Job: carry a drone pilot's camera on the horn of a small servo, which pitches it through 105 degrees.

Datum: the servo's axis and the horn's outer face.
- Horn: 11 x 4.4 mm with round ends, 1.4 mm thick, with an M2 thread on the axis.
- Camera: 12 x 12 mm and 8 mm deep, 2.3 g, looking square to the axis. Two M2 threads lie 8 mm apart in its back, on its middle line, square to the servo's axis. Its lead, three 0.9 mm wires side by side, leaves the back 2.5 mm from the middle, on the side away from the horn.
- The lens, 8 mm in diameter, stands 4.5 mm out of the middle of the camera's front.
- Everything that turns, screw heads included, must stay within 10 mm of the axis and within 16.6 mm of the horn's face.
- The servo stalls at 0.1 N m.
- 100 needed a year.

The camera weighs next to nothing; the tight room and the servo's stall torque shape this piece. It is a small angle, sintered in PA12.

One leg, 2.8 mm thick, sits on the horn. A pocket 1.4 mm deep takes the whole horn with 0.1 mm of play, so the torque goes through the horn's flanks, which are straight for 6.6 mm, at roughly 15 N an end, and not through the single M2 screw, which only holds the leg down.

The other, 1.4 mm thick, carries the camera by its back. I centre the camera's 8 mm depth on the servo's axis, which keeps lens and rear screw heads within about 9.5 mm of it. The screw on the horn ends 3.4 mm above the horn's face, so the camera starts at 3.8 mm and ends at 15.8, inside the limit. A notch 3.4 mm wide in the leg's free end lets the lead out, and the camera can be fitted with its lead attached.

The part in build123d (millimetres):

```python
"""Pilot holder. An angle: one leg is keyed on the pitch servo's horn, the other carries the camera by its back."""

import math
from build123d import *

CLEAR = {2: 2.4, 2.2: 2.6, 2.5: 2.9, 3: 3.4}  # clearance holes
CHIN_AT = (0, 46, 662)
CHIN_RAKE = 17
PITCH_X = 1
PITCH_LUG_T = 1.2
PITCH_HORN, PITCH_HORN_TOP = (11, 4.4, 1.4), 3
PILOT_CASE = (12, 12, 8)
PILOT_PITCH = 8
PILOT_OUT = 12.8
HOLDER_T = 1.4


def polar(r, degrees):
    return r * math.cos(math.radians(degrees)), r * math.sin(math.radians(degrees))


def within(frame, origin, z_dir=(0, 0, 1), x_dir=None):
    """A plane given in the coordinates of another."""
    way = lambda v: frame.x_dir * v[0] + frame.y_dir * v[1] + frame.z_dir * v[2]
    return Plane(frame.origin + way(tuple(origin)), way(tuple(x_dir or Plane((0, 0, 0), z_dir=z_dir).x_dir)), way(tuple(z_dir)))


def flat_on(frame, x, y, z=0):
    return within(frame, (x, y, z), (0, 0, 1), (1, 0, 0))


CHIN = Plane(CHIN_AT, (-1, 0, 0), (0, *polar(1, CHIN_RAKE)))
PITCH = within(CHIN, (PITCH_X, 0, PITCH_LUG_T / 2), (-1, 0, 0), (0, 1, 0))  # its z is the pitch servo's output
HOLDER = Plane(PITCH.offset(PITCH_HORN_TOP).origin, (0, 0, 1), PITCH.z_dir)  # its x is the way that the camera looks
PILOT_SEAT = within(HOLDER, (-PILOT_CASE[2] / 2, 0, PILOT_OUT - PITCH_HORN_TOP), (1, 0, 0), (0, 0, 1))


def behind(unit, pitch, grip):
    """The two screws that hold a unit through the plate behind it."""
    return [within(unit, (0, side * pitch / 2, -grip), (0, 0, -1)) for side in (-1, 1)]


PILOT_SCREWS = behind(PILOT_SEAT, PILOT_PITCH, HOLDER_T)
UP = (Align.CENTER, Align.CENTER, Align.MIN)


def boss(planes, d, z0, z1, mode=Mode.ADD):
    """A cylinder from z0 to z1 along each plane's normal."""
    with Locations(*[p.offset(z0) for p in planes]):
        Cylinder(d / 2, z1 - z0, rotation=(0, 0, 37), align=UP, mode=mode)


def bore(planes, d, z0, z1):
    boss(planes, d, z0, z1, Mode.SUBTRACT)


def block(plane, xs, ys, zs):
    return Solid.make_box(xs[1] - xs[0], ys[1] - ys[0], zs[1] - zs[0], flat_on(plane, xs[0], ys[0], zs[0]))


def pitch_horn(plane, play):
    with BuildSketch(plane) as outline:
        SlotOverall(PITCH_HORN[0] + 2 * play, PITCH_HORN[1] + 2 * play, rotation=90)
    return outline.sketch


back, half, end = -PILOT_CASE[2] / 2, PILOT_CASE[1] / 2 + 0.7, PILOT_OUT - PITCH_HORN_TOP + PILOT_PITCH / 2
local = lambda p: Plane(HOLDER.to_local_coords(p.origin), z_dir=(-1, 0, 0))
with BuildPart() as holder:
    add([block(Plane.XY, (back - HOLDER_T, -back), (-half, half), (-PITCH_HORN[2], HOLDER_T)),
         block(Plane.XY, (back - HOLDER_T, back), (-half, half), (0, end))])
    extrude(pitch_horn(Plane.XY, 0.1), amount=-PITCH_HORN[2], mode=Mode.SUBTRACT)
    bore([Plane.XY], CLEAR[2], 0, HOLDER_T)
    bore([local(p) for p in PILOT_SCREWS], CLEAR[2], -HOLDER_T, 0)
    add(block(Plane.XY, (back - HOLDER_T, back), (-1.7, 1.7), (end - 3.5, end)), mode=Mode.SUBTRACT)  # for its lead

result = holder.part
```
